A guitar hangs from its strap at two points, one at the body's tail and one on its horn. This piece holds the strap's end at each.

- Strap: leather, 2.5 mm thick, with a slit that is worked over the piece by hand and mustn't slip back off.
- Load: 100 N across the axis, from any side.
- Below it: a felt washer, 11 mm outside, 4.2 mm bore, 1 mm thick, on the wood.
- Through it: a countersunk 4 × 35 mm wood screw, 8 mm head, which needs 25 mm in the wood.
- Nothing may catch on clothes or scratch the player.
- Sweat; black, to match the other fittings.
- 4,000 a year, two for each guitar.

The screw sets the height: 35 mm less 25 in the wood and 1 of felt leaves 9 mm.

The strap lies round a 6.5 mm waist, under a 14 mm rim that the slit has to be stretched over. The waist runs into rim and base with 1.2 mm radii, so it doesn't cut the leather. The base is 11 mm, like the felt.

Round the 4.2 mm bore the waist keeps 1.15 mm of wall. The screw inside carries the bending: 100 N at mid-height, 5.5 mm above the wood, makes 0.55 N m. A 90° countersink, 8 mm across, takes the head flush, and the rim's top edge is bevelled.

The shape is round throughout, so it is turned from free-cutting brass C360 bar, tumbled to break the edges and plated with black nickel against sweat.

The part in CadQuery (millimetres):

```python
"""Strap button."""

import cadquery as cq

BUTTON_L, BUTTON_BASE, BUTTON_WAIST, BUTTON_RIM, BUTTON_EDGE = 9, 11, 6.5, 14, (1.5, 0.8)
BUTTON_HOLE = 4.2
BUTTON_HEAD = 8


def strap_button_side():
    """The button's outside, from its rim down to its base."""
    return [
        (BUTTON_RIM / 2 - BUTTON_EDGE[0], BUTTON_L),
        (BUTTON_RIM / 2, BUTTON_L - BUTTON_EDGE[1]),
        (BUTTON_RIM / 2, BUTTON_L - 1.8),
        (BUTTON_WAIST / 2, BUTTON_L - 3),
        (BUTTON_WAIST / 2, 3),
        (BUTTON_BASE / 2, 1),
        (BUTTON_BASE / 2, 0),
    ]


button = (
    cq.Workplane("XZ")
    .polyline(strap_button_side() + [(0, 0), (0, BUTTON_L)])
    .close()
    .revolve(360, (0, 0, 0), (0, 1, 0))
    # the two ends of the waist
    .edges(cq.selectors.RadiusNthSelector(0))
    .fillet(1.2)
    .faces(">Z")
    .workplane(origin=(0, 0, BUTTON_L))
    .cskHole(BUTTON_HOLE, BUTTON_HEAD, 90)
)

result = button
```
